Design the plug that closes the lower end of a small air cylinder and carries its springs. Heights are from the cylinder's underside. The mouth is tapped M12 × 1 to a height of 5, then continues as an 11 mm pilot that ends in a conical seat at 7.9. The seat lies at 45° to the axis and narrows to a 10.5 mm bore. The return spring, 8 mm outside, stands at 0.1 and pushes down with up to 13.5 N.

Three smaller springs, 2.2 mm outside, press inward with up to 2.3 N each at height 4.6, 120° apart, and end 4.95 mm from the axis. The piston must be stopped at 8.3; it arrives with up to 51 N of air force, on a skirt 8.8 to 9.8 mm in diameter. The fitter tightens the plug from below with a 5 mm hexagon key to 0.5 N·m, and it may come to rest at any angle. The yearly need is 1,000.

Because the thread can stop at any angle, everything the springs touch is turned and the same all round. The three small springs share one groove, 9.9 mm in diameter and 2.5 mm wide, instead of three pockets that would need lining up.

An 8.3 mm cup holds the return spring and leaves 0.8 mm of wall behind the groove. The cup's floor is 1.1 mm thick. To put it at 0.1, the plug stands 1 mm proud of the cylinder. The hexagon socket, 5.05 mm across flats, goes right through this floor.

The rim is the piston's stop, so its height matters: the plug is 9.3 mm long and its cone meets the seat at the top of the pilot, which fixes the rim at 8.3 whatever the thread does. It is 6061-T6 bar, turned in one chucking, broached and anodised.

CAD program (build123d, mm):

```python
"""Plug, from its own underside, which is 1 mm below the cylinder's."""

from build123d import *

BODY_Z = 25  # the cylinder's underside in the assembly; it cancels out of the plug's sizes
BODY_H = 30
ROOF_T = 2.5
BORE_DEPTH = BODY_H - ROOF_T
MOUTH_D, MOUTH_DEPTH = 11, 7.9  # pilot for the plug, ending in its seat
PLUG_THREAD_D = 12
LEAD_IN = 0.3  # at bores and shaft ends
STROKE = 5.5
PISTON_H = 13.7
CROWN_Z = BODY_Z + BORE_DEPTH
PLUG_D, PLUG_PROUD, SOCKET_AF = 10.9, 1, 5.05  # socket for a 5 mm key, ISO 2936
PLUG_Z = BODY_Z - PLUG_PROUD
PLUG_H = CROWN_Z - PISTON_H - STROKE - PLUG_Z
PLUG_SEAT_H = PLUG_PROUD + MOUTH_DEPTH + (MOUTH_D - PLUG_D) / 2
PLUG_TOP_D = PLUG_D - 2 * (PLUG_H - PLUG_SEAT_H)
PLUG_FLANK = (PLUG_THREAD_D - PLUG_D) / 2
WAIST_D, WAIST_W, WAIST_H = 9.9, 2.5, 5.6  # groove that seats the three small springs
WAIST_FROM, WAIST_TO = WAIST_H - WAIST_W / 2, WAIST_H + WAIST_W / 2
CUP_D, CUP_FLOOR = 8.3, 1.1  # for the return spring

with BuildPart() as plug:
    with BuildSketch(Plane.XZ):  # collar, thread, waist, pilot and seat
        Polygon((0, 0), (PLUG_D / 2, 0), (PLUG_D / 2, PLUG_PROUD - PLUG_FLANK), (PLUG_THREAD_D / 2, PLUG_PROUD),
                (PLUG_THREAD_D / 2, WAIST_FROM - PLUG_FLANK), (PLUG_D / 2, WAIST_FROM), (WAIST_D / 2, WAIST_FROM),
                (WAIST_D / 2, WAIST_TO), (PLUG_D / 2, WAIST_TO), (PLUG_D / 2, PLUG_SEAT_H), (PLUG_TOP_D / 2, PLUG_H),
                (0, PLUG_H), align=None)
    revolve(axis=Axis.Z)
    with Locations((0, 0, PLUG_H)):  # cup for the return spring
        CounterSinkHole(CUP_D / 2, CUP_D / 2 + LEAD_IN, PLUG_H - CUP_FLOOR, counter_sink_angle=90)
    with BuildSketch():
        RegularPolygon(SOCKET_AF / 2, 6, major_radius=False)
    extrude(amount=CUP_FLOOR, mode=Mode.SUBTRACT)

result = plug.part
```
